The left rail of a pallet shuttle car has belts on its outside. Cover them.

Datum: the top edge of the rail's inner face, at its front end. The rail is 25 mm wide, 45 high and 1045 long. M4 threads in its top lie 12.5 mm outward, at 233, 569 and 905 mm. Pulleys of 26 mm diameter sit 22 mm below the top, at 65 and 629.5 mm, joined by a belt. From the second, another belt runs 150 mm straight down to the motor's pulley. All of them stand out to 55 mm.

Pallets pass 5 mm above the rail's top. With the car at its left stop, fence posts stand 68 mm outward. The car moves at 300 mm/s, and its drive should not carry needless weight. 60 a year.

The guard has 13 mm to live in, between pulleys at 55 mm and posts at 68 mm. I put its outer face at 60 mm. With 1.5 mm sheet that leaves 3.4 mm to the pulleys and 8 mm to the posts.

It is one folded angle, 1045 mm long. The top leg lies on the rail under three M4 button heads; sheet and head take 3.7 mm of the 5 mm under a pallet. The outer leg hangs to the rail's foot and hides the long belt.

Only the short belt goes lower, so only there does the leg grow a tongue, 90 mm wide. It ends 30 mm below the motor's axis, 17 mm past the pulley's flange. A full-depth skirt would be mostly useless weight.

The sheet is 5052-H32 aluminium, which folds well at this radius. It is laser-cut, its edges are broken, and it stays bare.

The part in FreeCAD (millimetres):

```python
"""Car guard. The brief's datum lies at x = -290, y = -1195, z = 640; outward is -x, the rail runs from its front end toward +y, and z is up."""

import math
import FreeCAD as App
import Part
from FreeCAD import Vector

CLEAR = {3: 3.4, 4: 4.5, 5: 5.5, 6: 6.6, 8: 9, 10: 11, 12: 13.5}  # ISO 273, medium
SHEET = 1.5
EDGE_BREAK = 0.3  # chamfer on the guard's long cut edges
TABLE_Z = (260, 580)
TABLE_TOP = TABLE_Z[1]
TRACK_X = (290, 315)
ROLLER_AT = 618
TRACK_MID = sum(TRACK_X) / 2
RAIL_TOP = 640
BED_T = 15
BED_TOP = TABLE_TOP + BED_T
FEED_SPAN = 564.5
FEED_DROP = 150
GUARD_OUT = 350
CAR_RAIL_Y = (-1195, -150)
CAR_ROLLERS = [-1130 + k * FEED_SPAN / 5 for k in range(9)]
CAR_GUARD_BOLTS = (-962, -626, -290)
CAR_DRIVEN = CAR_ROLLERS[5::-5]


def about(width, middle=0):
    return middle - width / 2, middle + width / 2


def clear(sheet, places, m, depth):
    return sheet.cut([Part.makeCylinder(CLEAR[m] / 2, depth + 1, p - Vector(0, 0, depth)) for p in places])


def angle_section(t, y, x_out, x_in, z_low, z_top):
    """The section of a sheet bent down along its outer edge, with one thickness as the inside radius."""
    axis = Vector(x_out + 2 * t, y, z_top - 2 * t)

    def on_bend(r, angle):
        a = math.radians(angle)
        return axis + Vector(r * math.cos(a), 0, r * math.sin(a))

    def line(p, q):
        return Part.LineSegment(p, q).toShape()

    def bend(r):
        return Part.Arc(on_bend(r, 90), on_bend(r, 135), on_bend(r, 180)).toShape()

    top_in, under_in = Vector(x_in, y, z_top), Vector(x_in, y, z_top - t)
    low_out, low_in = Vector(x_out, y, z_low), Vector(x_out + t, y, z_low)
    return Part.Face(Part.Wire([
        line(top_in, on_bend(2 * t, 90)),
        bend(2 * t),
        line(on_bend(2 * t, 180), low_out),
        line(low_out, low_in),
        line(low_in, on_bend(t, 180)),
        bend(t),
        line(on_bend(t, 90), under_in),
        line(under_in, top_in),
    ]))


def break_edges(sheet, size, shortest=25):
    """Chamfers a sheet's cut edges on both sides; size 0 leaves them as the laser cuts them."""
    if not size:
        return sheet
    bend_lines = [e for f in sheet.Faces if not isinstance(f.Surface, Part.Plane) for e in f.Edges]
    cut_edges = [e for e in sheet.Edges if e.Length > shortest and not any(e.isSame(b) for b in bend_lines)]
    return sheet.makeChamfer(size, cut_edges)


def guard_screws(ys, s):
    return [Vector(s * TRACK_MID, y, RAIL_TOP + SHEET) for y in ys]


broken = EDGE_BREAK

(y0, y1), top, (a, b), low = CAR_RAIL_Y, RAIL_TOP + SHEET, about(90, CAR_DRIVEN[0]), ROLLER_AT - FEED_DROP - 30
guard = angle_section(SHEET, y0, -GUARD_OUT, -TRACK_X[0], BED_TOP, top).extrude(Vector(0, y1 - y0, 0))
tab = Part.makeBox(SHEET, b - a, BED_TOP - low, Vector(-GUARD_OUT, a, low))
guard = guard.fuse(tab).removeSplitter()
guard = clear(guard, guard_screws(CAR_GUARD_BOLTS, -1), 4, 2)
guard = break_edges(guard, broken)

result = guard
Part.show(result)
```
